The last tube of a folding boom ends in this part, which carries a small instrument. Distances are from the tube's end.

- The tube is 30 mm outside and 28 mm inside, with cross holes for 3 mm pins at 12 and 30 mm from its end.
- The instrument's face lies 92 mm beyond the end. It is held by four M4 screws on a 32 mm circle.
- With the boom folded, a sprung tab of the next link lies below. It starts 22 mm under the tube's axis at 54 mm, and slopes up to 12 mm under it at 73 mm. It is lifted to free its hinge's latch while this link is still folded, and its end then comes to 7.4 mm under the axis.
- This link opens last. Before it does, the tube beyond that hinge swings out alongside, its surface 23 mm under the axis from 72 mm onward.
- Load: 0.3 kg, and a careless hand's 50 N at the face.
- Low mass matters at the tip. Four a year.

All faces are round about one axis, so I turn it from 6061 bar, then drill and tap it in a jig.

A plug of 27.7 mm enters the tube by 40 mm, with 0.15 mm of glue all round and two cross pins as a safeguard. It is bored out to 20 mm to save weight, and the bore runs on to 51 mm past the tube's end, which leaves a 4 mm floor before the neck and a 5 mm wall. The part weighs 127 g. If the bore stopped 4 mm short of the tube's end, the body beyond would be solid, with 47 g more at the tip.

Outside, the body keeps the tube's 30 mm for 55 mm. Carried further, it would foul the sprung tab, which comes to 12 mm from the axis. So the next 31 mm are a neck of 14 mm, which clears the tab by 5 mm at rest, but by only 0.4 mm when it is lifted: the neck can't be thicker. At its root, 50 N x 37 mm / 269 mm³ gives 7 MPa.

The flange is 42 mm across and 6 mm thick, enough for M4 threads on the 32 mm circle. It begins at 86 mm, past the tab's end, and clears the tube that swings out alongside by 2 mm, so it can't be wider either.

The part in OpenSCAD (millimetres):

```openscad
// Tip flange.

$fn = 96;
eps = 0.01;

TUBE_D = 30;
TUBE_L = 2400;
TUBE_START = 360;
TUBE_END = TUBE_START + TUBE_L;
TIP_R = 2852;
SPIGOT_D = 27.7;
SPIGOT_L = 40;
CROSS_PIN_D = 3;
CROSS_PINS = [12, 30];  // from each end of a tube
TIP_L = TIP_R - TUBE_END;
TIP_BODY_L = 55;
TIP_NECK_D = 14;
TIP_FLANGE_D = 42;
TIP_FLANGE_T = 6;
TIP_PCD = 32;
TIP_BORE = 20;
TIP_FLOOR = 4;

TIP_PLUG = [
    [0, TIP_BODY_L - TIP_FLOOR],
    [TIP_BORE / 2, TIP_BODY_L - TIP_FLOOR],
    [TIP_BORE / 2, -SPIGOT_L],
    [SPIGOT_D / 2 - 1, -SPIGOT_L],
    [SPIGOT_D / 2, 1 - SPIGOT_L],
    [SPIGOT_D / 2, 0],
    [TUBE_D / 2, 0],
    [TUBE_D / 2, TIP_BODY_L]
];

module tip_pin_holes() {
    for (z = CROSS_PINS)
        translate([0, 0, -z])
            rotate([90, 0, 0])
                cylinder(d = CROSS_PIN_D + 0.1, h = SPIGOT_D + 2 * eps, center = true);
}

// threads at their major diameter
module tip_flange_holes() {
    for (k = [0:3])
        rotate([0, 0, 45 + 90 * k])
            translate([TIP_PCD / 2, 0, TIP_L - TIP_FLANGE_T - eps])
                cylinder(d = 4, h = TIP_FLANGE_T + 2 * eps);
}

difference() {
    rotate_extrude()
        polygon(concat(TIP_PLUG, [
            [TIP_NECK_D / 2, TIP_BODY_L],
            [TIP_NECK_D / 2, TIP_L - TIP_FLANGE_T],
            [TIP_FLANGE_D / 2, TIP_L - TIP_FLANGE_T],
            [TIP_FLANGE_D / 2, TIP_L],
            [0, TIP_L]
        ]));
    tip_pin_holes();
    tip_flange_holes();
}
```
